Beside the cutting room of a wire saw stands an upright sheet-steel splash guard, whose straight outer edge stops 4 mm short of the side of a sliding hood; this part closes that gap, once on each side of the machine, 80 a year. Measured up from the guard's lower bend, its flat front face runs from 0 to 1,155 mm, with the outer 90 mm of its width free, and the hood's smooth stainless side stands square to that face and parallel to the edge. The hood travels 700 mm vertically and closes with only about 130 N, so drag must be small, and the part is splashed with 5% cutting emulsion and fine magnet swarf at 15 to 30 °C.

A long, straight gap of constant width needs only a strip, so I slit it from stock sheet and pay for no mould. NBR stands the oil in the emulsion.

The section is 32 x 1 mm. Of the width, 27 mm lies on the guard, and 5 mm reaches across to the hood, which is short enough to bridge the gap without flapping. Only the inner 17 mm is bonded. The outer 15 mm is a free lip, and with the guard behind it, it bends forward. A 3 mm strip bonded up to the guard's edge would meet the hood end-on, and could not bend aside there.

The strip is 1,152 mm long. It starts 3 mm above the guard's bend, so it lies flat, and ends level with the guard's top.

Its edge reaches 1 mm past the hood's face, so the lip stays bent against a hood that runs true. A hood that runs more than 1 mm wide will leave a hairline gap. It stops splash and is no pressure seal.

A hood that runs narrow would stick on that 3 mm strip. With a side 0.5 mm too close, about 8 mm of the width yielding and a modulus of 4 MPa, the squeeze would be 0.5 / 8 x 4 x 3 x 1,152 = 860 N; even at a friction of 0.2 that is 170 N of drag on each side, more than the whole closing force. The free lip, with a second moment of 1,152 x 1³ / 12 = 96 mm⁴, buckles at π² x 4 x 96 / (4 x 15²) = 4.2 N instead, and bends on under about 5 N. Even at a friction of 1, the two strips together take 10 N of the 130 N.

The strips are bonded on before the hood is fitted. As its lower edge first comes down to them, the fitter turns their top ends forward; the bent part then leads the rest.

The model, in CadQuery:

```python
"""Wing wiper. Closes the gap between the splash guard (the wing) and the hood's side.

The guard's lower bend lies at z = 1080; the strip's back, at y = 0, lies on the guard.
"""

import cadquery as cq

PAN_TOP = 1055
HOOD_TOP = 2240

WING_TOP = HOOD_TOP - 5
WIPER_W, WIPER_T = 32, 1  # the inner 17 is bonded; the outer 15 is free to bend forward

wiper = (
    cq.Workplane("XY", origin=(0, -WIPER_T / 2, PAN_TOP + 28))
    .rect(WIPER_W, WIPER_T)
    .extrude(WING_TOP - (PAN_TOP + 28))
)

result = wiper
```
